- Seals the connector between two stacked battery units, inside the cup of the upper unit's plug. The rim of a collar on the unit below rises against it.
- Datum: the cup's centre. The cup's floor is 36 x 96 mm with 6 mm corners, and has 0.6 mm fillets at its wall and bosses.
- The collar's rim is 34.8 x 94.8 mm outside, less a 1.2 mm chamfer, and 30.7 x 90.7 mm inside. It stops 4 mm from the floor; bowed housings make that 3.6 to 4.5 mm.
- On the floor stand three 14 mm bosses at 0 and ±22 mm on the long axis, and four 7.4 mm bosses at ±9 mm across and ±11 mm along.
- Two guide sleeves, 9.8 mm across, rise as high as the rim at ±38 mm along and float 0.8 mm each way.
- The upper unit's weight gives it 15 N at most.
- IP55, -10 to 50 °C. 300,000 a year.

The gap varies by 0.9 mm and there is little force to close it, so this seal has to be thick and soft. At 6 mm it is squeezed to 4 mm, a third, and stays between 25 and 40% over the whole range. A 3 mm sponge set to 2 mm would swing from 17 to 47% with the same bow.

I specify closed-cell sponge of 25 kPa at most at 40% squeeze, which is the tightest gap. The rim is about 250 mm round and 2 mm wide with its chamfer: 250 x 2 x 0.025 = 12.5 N at most. It is die cut from adhesive-backed sheet and sticks to the cup's floor.

- **Outline:** 34.8 x 94.8 mm, which clears the fillet along the cup's wall.
- **Opening:** one hole of two overlapping shapes, 26.8 x 30.8 mm round the small bosses and 15.4 x 87.9 mm along the axis. It leaves 0.7 mm round the bosses, and about 1 mm beyond the sleeves for their float.
- **Narrowest band:** 3.4 mm at the ends, which still covers the whole rim.

The part in CadQuery (millimetres):

```python
"""Collar seal. Lines the floor of the plug's cup, round the contacts' bosses and the guides."""

import cadquery as cq

ROOT_R = 0.6
GUIDE_Y = 38
SIGNAL_X, SIGNAL_Y = 9, 11  # data pair and interlock pair
COLLAR = (36, 96, 6)
POWER = dict(boss=14)
SIGNAL = dict(boss=7.4)
GUIDE_SLEEVE = 10.5
COLLAR_SEAL_T, COLLAR_SEAL_PLAY = 6, 1.4  # thick enough to take up the bow of the housings; the play is on a boss's diameter


def oblong(w, h, r, grow=0):
    return (
        cq.Workplane("XY")
        .box(w + 2 * grow, h + 2 * grow, COLLAR_SEAL_T, centered=(True, True, False))
        .edges("|Z")
        .fillet(r + grow)
    )


boss = SIGNAL["boss"] + COLLAR_SEAL_PLAY

result = (
    oblong(*COLLAR, -ROOT_R)
    .cut(oblong(2 * SIGNAL_X + boss, 2 * SIGNAL_Y + boss, boss / 2))
    .cut(oblong(POWER["boss"], 2 * GUIDE_Y + GUIDE_SLEEVE, GUIDE_SLEEVE / 2, COLLAR_SEAL_PLAY / 2))
)
```
